In the last stage of a planetary gearhead, three planets push this part round and it turns the output shaft. Take its front face as datum. That face runs on a shim 5.1 mm outside and 3.4 mm inside. The shaft enters from the front and ends in a hexagon 2.54 mm across flats and 2.5 mm long.

The planets are 2 mm wide with 1.05 mm bores, and start 2.55 mm behind the datum. They stand 120° apart, 3.45 mm off the axis, on 1 mm hardened dowels whose 4 mm length varies by 0.25 mm. The dowels stand 1.8 mm out. Fixed ring teeth at 9.9 mm diameter surround everything from 1 mm behind the datum; ahead of them the part turns in a 10 mm recess in the front flange. Peak torque is 0.3 N·m, or 29 N on each dowel, at 117 rpm in grease. The build takes 5,000 a year.

Three cantilevered dowels and a driven hexagon need a tough, firm disc. It is turned from 42CrMo4, drilled and reamed for the dowels, and broached for the hexagon. At 9.5 mm across it clears the ring teeth by 0.2 mm all round.

The thickness is 2.5 mm. A nominal dowel standing 1.8 mm out sits 2.2 mm deep, and the longest sits 2.45 mm deep, so none comes through to the running face. The holes are 0.984 mm, a 0.016 mm press on the dowel, with a countersink at the rear to start it. About 0.8 mm of metal remains outside each hole.

The hexagonal hole is 2.5 mm across flats, 0.04 mm under the shaft. The press removes play that would add to the output's backlash, and it also holds the shaft in place along the axis.

The model, in CadQuery:

```python
"""Output carrier."""

import math

import cadquery as cq

EDGE = 0.1  # chamfer on both rims, and how far each countersink reaches beyond its dowel
PIN_PRESS = 0.016
HEX_AF = 2.5  # drives the shaft from its carrier
MODULE = 0.3
GEAR_TEETH = 11
RING_TEETH = 34
PLANETS = 3
PIN_D = 1
PIN_PCD = MODULE * (RING_TEETH - GEAR_TEETH)
CARRIER_D = 9.5
OUTPUT_CARRIER_T = 2.5


def carrier_disc(thickness, hole):
    return (
        cq.Workplane("XY")
        .circle(CARRIER_D / 2)
        .extrude(thickness)
        .edges("%CIRCLE")
        .chamfer(EDGE)
        .faces(">Z")
        .workplane(origin=(0, 0, thickness))
        .polarArray(PIN_PCD / 2, 0, 360, PLANETS)
        .cskHole(PIN_D - PIN_PRESS, PIN_D + 2 * EDGE, 90)
        .cut(hole)
    )


hex_side = HEX_AF / math.sqrt(3)
hexagon = (
    cq.Workplane("XY")
    .polyline(
        [
            (HEX_AF / 2, -hex_side / 2),
            (HEX_AF / 2, hex_side / 2),
            (0, hex_side),
            (-HEX_AF / 2, hex_side / 2),
            (-HEX_AF / 2, -hex_side / 2),
            (0, -hex_side),
        ]
    )
    .close()
    .extrude(OUTPUT_CARRIER_T)
)

result = carrier_disc(OUTPUT_CARRIER_T, hexagon)
```
